A steered propeller motor hangs under water from a tube. Design the socket between them.

z is measured up from the motor's axis. The motor's barrel is mild steel, 80 mm outside and 71.2 mm inside, with a 40 mm hole in its top. Turning parts inside reach z = 26. The tube is aluminium, 29 mm outside and 21 mm inside. Its plain foot stands at z = 50, with an O-ring round it at z = 55. On its side, square to the thrust, it has a 6.1 mm dimple at z = 68 that sets the motor's direction. Two 4.5 mm wires come down the tube and turn off to either side. Peak thrust is 240 N along the motor's axis, and no water may get in. We make 30 a year.

The socket has to become one with the barrel, so I use the same mild steel and weld it in. It is a plain turned piece, 39.7 mm in diameter, which drops into the 40 mm hole.

It runs from z = 30 to z = 80. The lower end stays 4 mm clear of the turning parts. The upper end gives the tube a socket 30 mm deep, about one tube diameter. There the thrust's moment is 240 N × 80 mm = 19 N·m. The bore is 29.1 mm, a slip fit with room for adhesive, and the O-ring seals below the bond. The wall is 5.3 mm.

Under the tube the bore narrows to 26 mm, which makes a ledge for its foot and still passes both wires. The mouth flares to 34 mm, so that they turn off without a sharp edge.

An M6 set screw at z = 68 enters the dimple. Its hole is tapped after welding, square to the barrel, since weld shrinkage would otherwise turn the motor off line. The O-ring passes this hole on its way down. Its 1.5 mm cord has 1.25 mm of room between groove and bore, so it springs 0.25 mm into the hole, where a sharp edge can cut it. The hole's edge in the bore is therefore rounded by 0.5 mm, after tapping and before the tube goes in.

The part in CadQuery (millimetres):

```python
"""Pod boss."""

import cadquery as cq

COLUMN = 29
BOSS_D = 40
BOSS_Z = (30, 80)
BOSS_SOCKET = 30
BOSS_SCREW = 12
BOSS_ROUND = 0.5  # on the screw hole's edge in the bore, which the O-ring passes

bottom, top = BOSS_Z
shoulder = top - BOSS_SOCKET
outer_r = (BOSS_D - 0.3) / 2
socket_r = (COLUMN + 0.1) / 2

boss = (
    cq.Workplane("XZ")
    .polyline([
        # outside
        (outer_r - 1, bottom),
        (outer_r, bottom + 1),
        (outer_r, top - 1),
        (outer_r - 1, top),
        # bore
        (socket_r + 0.5, top),
        (socket_r, top - 0.5),
        (socket_r, shoulder),
        (13.5, shoulder),
        (13, shoulder - 0.5),
        (13, bottom + 4),
        (17, bottom),
    ])
    .close()
    .revolve(360, (0, 0, 0), (0, 1, 0))
)

screw_hole = cq.Workplane("XZ", origin=(0, BOSS_D / 2, top - BOSS_SCREW)).circle(6 / 2).extrude(10)

boss = (
    boss.cut(screw_hole)
    .edges()
    .filter(lambda e: abs(e.Center().y - COLUMN / 2) < 1)
    .fillet(BOSS_ROUND)  # after tapping
)

result = boss
```
